If a laden 84 kg vehicle runs into a wall at 1 m/s, its bumper must not push in the thin bodywork behind it. Two of these parts at each end, 800 a year, take the blow to the chassis, about 2 kN each. Take the corner where the chassis's upright face meets the underside of its shelf as datum; the bend there has a 4 mm inner radius, the shelf runs 80 mm forward and the upright 60 mm down, its last 8 mm rounded away. The bodywork's inner face is 105.8 mm forward, and the bumper lies against its outside from 33 to 51 mm down. Higher than 37 mm down, a plastic pane and an antenna stuck inside the bodywork reach back to 99.8 mm forward. A magnetic sensor hangs close beside the part, 41 to 59 mm forward and 45 to 65 mm down, and steel near it disturbs its reading.

The blow arrives well below the shelf, so the part has to work as a bracket in its own plane. A flat plate on edge does that: 4 mm S235, laser-cut, and welded along both the shelf and the upright.

Its nose is 16 mm high, from 38 to 54 mm down, behind most of the bumper and 1 mm below the pane. It stops 0.5 mm short of the bodywork, so the body can be lowered past it.

An arch cut from below keeps the steel no lower than 22 mm down beside the sensor, 23 mm above the sensor's top. This makes the front leg the weak place. Square across the slanted leg, from the arch's front corner, it is 21.6 mm wide, and 2000 N acts about 27.9 mm below the middle of that section: 55.8 Nm, or roughly 179 MPa. The slant adds 12 MPa of compression, which makes 191 MPa against a yield of 235 MPa. A 6 mm cut corner clears the chassis's bend.

The model, in build123d:

```python
"""Bumper strut, drawn in the vehicle's coordinates: x forward, y up from the floor, thickness along z.

The datum corner, between the chassis's upright and its shelf, lies at x = 132, y = 78.
"""

from functools import cache
from math import sqrt
from build123d import *

HALF_LENGTH = 242
END_R = 560
SHELL_THICK = 1.5
END_CENTRE = HALF_LENGTH - END_R
CHASSIS_THICK = 4
SHELF_Z = 78
RISER_X = 128
CHASSIS_X = 212
RISER_RELIEF = 6
STRUT_Y, STRUT_NOSE, STRUT_LOW, STRUT_HIGH, STRUT_GAP = 50.5, 228, 24, 40, 0.5  # they lead a blow on the bumper into the chassis
STRUT_ARCH = [(140, STRUT_LOW), (156, 56), (198, 56), (222, STRUT_LOW)]  # keeps their steel from the tape sensor


@cache
def make_bumper_strut():
    riser, tip = RISER_X + CHASSIS_THICK, round(END_CENTRE + sqrt((END_R - SHELL_THICK) ** 2 - (STRUT_Y + CHASSIS_THICK) ** 2) - STRUT_GAP, 1)
    with BuildPart() as strut:
        with BuildSketch():
            Polygon((riser, STRUT_LOW), *STRUT_ARCH, (tip, STRUT_LOW), (tip, STRUT_HIGH), (STRUT_NOSE, STRUT_HIGH), (CHASSIS_X, SHELF_Z),
                    (riser + RISER_RELIEF, SHELF_Z), (riser, SHELF_Z - RISER_RELIEF), align=None)
        extrude(amount=CHASSIS_THICK)
    return strut.part


result = make_bumper_strut()
```
